- 1,500 needed a year, for the joint between a microscope's mirror fork and the bar that carries it.
- The fork must turn on the bar by hand and stay put; the joint is never taken apart.
- Stack, from the back: a wave washer (10 mm outside, 5.3 mm inside, squeezed to 0.7 mm), the bar (4 mm thick, 5 mm hole), the fork (brass, 2.5 mm thick, 6 mm wide, 2.6 mm hole).
- The piece turns with the fork, inside the bar.
- Room: the mirror sweeps past 2 mm in front of the fork's face.
- Load: a mirror and fork of less than 0.1 kg, and the push of a finger.
- Dry indoor use.

With only 2 mm in front of the fork, an M2.5 nut, itself 2 mm high, would leave the mirror no clearance. A closed rivet tail 1.2 mm high clears it.

The body is a 4.95 mm shoulder, 4.7 mm long, which takes the 4 mm bar and the washer at 0.7 mm. The fork is clamped between the end of this shoulder and the tail, so closing the rivet cannot pinch the bar, and the drag comes from the washer alone. The 2.5 mm shank fits the fork's hole, and the tail spreads to 3.8 mm, inside the fork's 6 mm width. The 9 mm head bears on the washer.

Mild steel is chosen because the tail must spread without cracking. The rivet is turned and blackened, and its tail is closed after fitting.

The part in CadQuery (millimetres):

```python
"""Fork rivet. A shoulder rivet: it turns in the swing bar, and its tail is closed over the fork."""

import cadquery as cq

PLAY = 0.05
WAVE_GAP = 0.7
PIVOT_D = 5
PIVOT_HEAD = (9, 2)
FORK_T = 2.5
BAR_T = 4
RIVET_D = 2.5
RIVET_HEAD = (3.8, 1.2)


def half(*corners):
    """Half section of a turned piece, through corners (diameter, z)."""
    return cq.Workplane("XZ").polyline([(d / 2, z) for d, z in corners]).close()


closed = True

(d, height), (tail_d, tail), shoulder = PIVOT_HEAD, RIVET_HEAD, -BAR_T - WAVE_GAP
end = shoulder - FORK_T
corners = [(RIVET_D, end), (tail_d, end), (tail_d, end - tail)] if closed else [(RIVET_D, end - tail * (tail_d / RIVET_D) ** 2)]
rivet = (
    half((0, height), (d, height), (d, 0), (PIVOT_D - PLAY, 0), (PIVOT_D - PLAY, shoulder),
         (RIVET_D, shoulder), *corners, (0, corners[-1][1]))
    .revolve(360, (0, 0, 0), (0, 1, 0))
    .faces(">Z").edges().fillet(height / 4)
)

result = rivet
```
